Over the nose of a greenhouse rover lies a small relay board, and above it sits an obstacle sensor in its housing. One part is to cover the board and carry the housing. Datum: centre of the part's underside, x aft, in mm.

- It stands on four M3 posts at (±21, ±31), with threads 6 deep.
- The relay board, 50 wide and reaching from y = −35 to 55, lies 20 below. Leads rise from its sockets at y = 49 and must stay free.
- The housing's base, 3 thick, lies on top and is held by the same four screws, M3 × 18.
- Two more screw heads, 5.5 across and 2.4 high, hang from that base at (12, ±17).
- The housing weighs under 0.1 kg.
- Occasional drips, up to 40 °C.
- Ten a year.

The part is a shallow dish turned upside down. Its rim sheds drips past most of the board, and its flat top carries the housing. PETG stands 40 °C and damp. It is printed top down, so the hollow faces up and needs no supports.

The post holes lie 37.4 mm from the centre. A diameter of 84 mm encloses them and most of the board, and still stays 7 mm short of the leads at y = 49.

Height is 10 mm. With the housing's 3 mm base, an M3 × 18 screw then has 5 mm left for the post's 6 mm thread. Round each screw an 8 mm boss runs the full height, so tightening presses on solid plastic and not on the thin top.

The top is 2.4 mm thick and the rim 2 mm, ample for 0.1 kg. Two 7 mm holes at (12, ±17) take the hanging screw heads and let the housing lie flat.

The model, in build123d:

```python
"""Nose dish."""

from build123d import *

M3_CLEAR = 3.4
RELAY_HOLES = (42, 62)
DISH_D = 84
DISH_H = 10
DISH_TOP = 2.4
HOOD_SCREWS = [(12, -17), (12, 17)]
UP = (Align.CENTER, Align.CENTER, Align.MIN)
CUT = Mode.SUBTRACT


def grid(size):
    """The four corners of a hole pattern."""
    return [(a * size[0] / 2, b * size[1] / 2) for a in (-1, 1) for b in (-1, 1)]


with BuildPart() as dish:
    Cylinder(DISH_D / 2, DISH_H, align=UP)
    chamfer(dish.edges().group_by(Axis.Z)[-1], 1)
    Cylinder(DISH_D / 2 - 2, DISH_H - DISH_TOP, align=UP, mode=CUT)
    with Locations(*grid(RELAY_HOLES)):
        Cylinder(4, DISH_H - 1, align=UP)
        Cylinder(M3_CLEAR / 2, DISH_H, align=UP, mode=CUT)
    with Locations(*HOOD_SCREWS):
        Cylinder(3.5, DISH_H, align=UP, mode=CUT)  # room for the heads of the hood's screws

result = dish.part
```
